The cam lock of an outdoor cabinet's door sits in a side wall of 1.5 mm sheet, and this part must keep its barrel from tilting. From the inner corner where the wall meets the front frame, the lock's axis lies 22.5 mm back along the wall; the barrel is 19 mm in diameter with flats 16 mm apart at top and bottom, and its nut measures 22 mm across flats. The door's gasket pulls the cam forward with 250 N in a plane 32 mm inside the wall, the frame offers a strip 23.5 mm wide to lean on, and 2,000 are made each year.

The pull tilts the barrel with 250 x 32 = 8 N m, too much to leave to thin sheet alone. A 3 mm plate is eight times as stiff as the 1.5 mm wall, so I put one behind it and turn it round the corner to bring the frame into play.

It is an angle of S235, laser-cut with its hole and bent once. The leg on the frame is 22 mm, which stays on the 23.5 mm strip. The leg on the wall is 44 mm, which leaves 12 mm of plate behind the hole. A length of 80 mm spreads the load up and down the corner.

The hole repeats the barrel's form, 19.3 mm with flats 16.3 mm apart, so this thicker edge also stops the barrel from turning with the key. The bend ends 6 mm from the corner; the nut's nearest point is at 9.8 mm and lies flat.

The part in CadQuery (millimetres):

```python
"""Lock backing. Takes the tilt of the lock's barrel, which the gasket pulls at; the origin is the corner of frame and wall"""

import cadquery as cq

T = 1.5  # cabinet sheet; every sheet is bent at an inner radius of its thickness
FRAME_Y = 28
LOCK_Y = 52
LOCK_D = 19
LOCK_FLATS = 16
LOCK_BACKING = (22, 44, 80)  # angle behind it: its legs on frame and wall, and its length
GLAND_PLAY = 0.3
BACKING_T = 3


def lock_hole(at, depth):
    plane = cq.Workplane("YZ").center(*at)
    barrel = plane.circle((LOCK_D + GLAND_PLAY) / 2).extrude(-depth)
    flats = plane.rect(LOCK_D + 1, LOCK_FLATS + GLAND_PLAY).extrude(-depth)
    return barrel.intersect(flats)


on_frame, on_side, length = LOCK_BACKING
bend = 2 * BACKING_T  # outer radius

backing = (
    cq.Workplane("XY")
    .moveTo(-on_frame, 0)
    .lineTo(-bend, 0)
    .tangentArcPoint((0, bend), relative=False)
    .lineTo(0, on_side)
    .lineTo(-BACKING_T, on_side)
    .lineTo(-BACKING_T, bend)
    .tangentArcPoint((-bend, BACKING_T), relative=False)
    .lineTo(-on_frame, BACKING_T)
    .close()
    .extrude(length / 2, both=True)
    .cut(lock_hole((LOCK_Y - FRAME_Y - T, 0), BACKING_T))
)

result = backing
```
